This plate joins a gripper's post to the air union on a robot's flange. From the flange's axis on the union's top face, there are six M8 screws on an 80 mm circle starting at 30°, an 8 mm pin at x 40 standing 6 mm proud, and two 13 mm air fittings at (−17, 6) and (5, −19); the 25 mm square post, whose foot is 24.9 mm square with 3.5 mm corner radii, stands at x 28 with two M6 threads 13 mm apart across x, and a small work rest needs two M5 threads at (−36, ±6). Belt and casting push with 200 N, 163 mm above the plate, and twist the post with 16 N m in wet grinding dust; 2,000 plates are made a year.

Two screws 13 mm apart are poor at resisting twist, so the post's foot sits in a 25 mm square pocket, 4 mm deep, and its walls take the 16 N m. The two walls square to x can do it alone. The pin's hole breaks through the middle of the outer one and leaves 5 mm × 4 mm at each end, so the forces act 13 mm apart: 16 N m / 0.013 m = 1.2 kN, or 62 MPa, where 6061-T6 yields at 240. The other two walls are only 0.5 mm thick beside the M8 heads' recesses. The turning foot presses on them too, but if they give, the first two still hold it.

The bending moment is 200 N × 0.163 m = 33 N m. The post tips over its edge, 12.5 mm from the screws, which gives 2.6 kN or 1.3 kN a screw. An M6 takes that easily.

The post's screws come from below. Their heads sink 6.5 mm, so the plate lies flat on the union. Pocket, 13.5 mm of metal and head recess add up to the 24 mm thickness.

The M8 heads are sunk 9 mm from above, which keeps them under the surface beside the post. Two 16 mm holes let the air fittings through, and a reamed 8 mm hole takes the pin.

The outline is a 100 mm square with 24 mm corners cut off. Every feature is reached from top or bottom, so the plate is milled from 6061-T6 in two set-ups and painted.

The model, in CadQuery:

```python
"""Tool plate. z = 0 is the face of the robot's flange; the union's top face, on which the plate lies, is at z = 34."""

import cadquery as cq

PITCH = {5: 0.8}

TOOL_CIRCLE = 80
UNION_HEIGHT = 34
UNION_PORTS = [(-17, 6), (5, -19)]
PLATE_SIDE, PLATE_CORNER, PLATE_T = 100, 24, 24
TOOL_TOP = UNION_HEIGHT + PLATE_T
POST_X, POST_SIDE, POST_CORNER, POST_APART, POST_TENON = 28, 25, 3.5, 13, 4  # each end sits in a pocket, which carries the torque
POST_FOOT = [(0, -POST_APART / 2), (0, POST_APART / 2)]
REST_SCREWS = [(-36, -6), (-36, 6)]
REST_D, REST_DEPTH = 5, 9

post_pocket = (
    cq.Workplane("XY", origin=(POST_X, 0, TOOL_TOP - POST_TENON))
    .rect(POST_SIDE, POST_SIDE)
    .extrude(POST_TENON)
    .edges("|Z")
    .fillet(POST_CORNER)
)

plate = (
    cq.Workplane("XY", origin=(0, 0, UNION_HEIGHT))
    .rect(PLATE_SIDE, PLATE_SIDE)
    .extrude(PLATE_T)
    .edges("|Z")
    .chamfer(PLATE_CORNER)
    .cut(post_pocket)
)

# Tool screws, counterbored from the top
plate = (
    plate.faces(">Z")
    .workplane(origin=(0, 0, TOOL_TOP))
    .polarArray(TOOL_CIRCLE / 2, 30, 360, 6)
    .cboreHole(9, 14, 9)
)

# The union's ports
plate = plate.faces(">Z").workplane(origin=(0, 0, TOOL_TOP)).pushPoints(UNION_PORTS).hole(16)

# Tapped holes for the rest: the core drill runs two pitches deeper than the thread
plate = (
    plate.faces(">Z")
    .workplane(origin=(0, 0, TOOL_TOP))
    .pushPoints(REST_SCREWS)
    .hole(REST_D - PITCH[REST_D], REST_DEPTH + 2 * PITCH[REST_D])
)
plate = (
    plate.faces(">Z")
    .workplane(origin=(0, 0, TOOL_TOP))
    .pushPoints(REST_SCREWS)
    .hole(REST_D, REST_DEPTH)
)

# Screws into the post's foot, counterbored from below
plate = (
    plate.faces("<Z")
    .workplane(origin=(POST_X, 0, UNION_HEIGHT))
    .pushPoints(POST_FOOT)
    .cboreHole(6.6, 11, 6.5)
)

# Reamed dowel hole
plate = plate.faces("<Z").workplane(origin=(TOOL_CIRCLE / 2, 0, UNION_HEIGHT)).hole(8)

result = plate
```
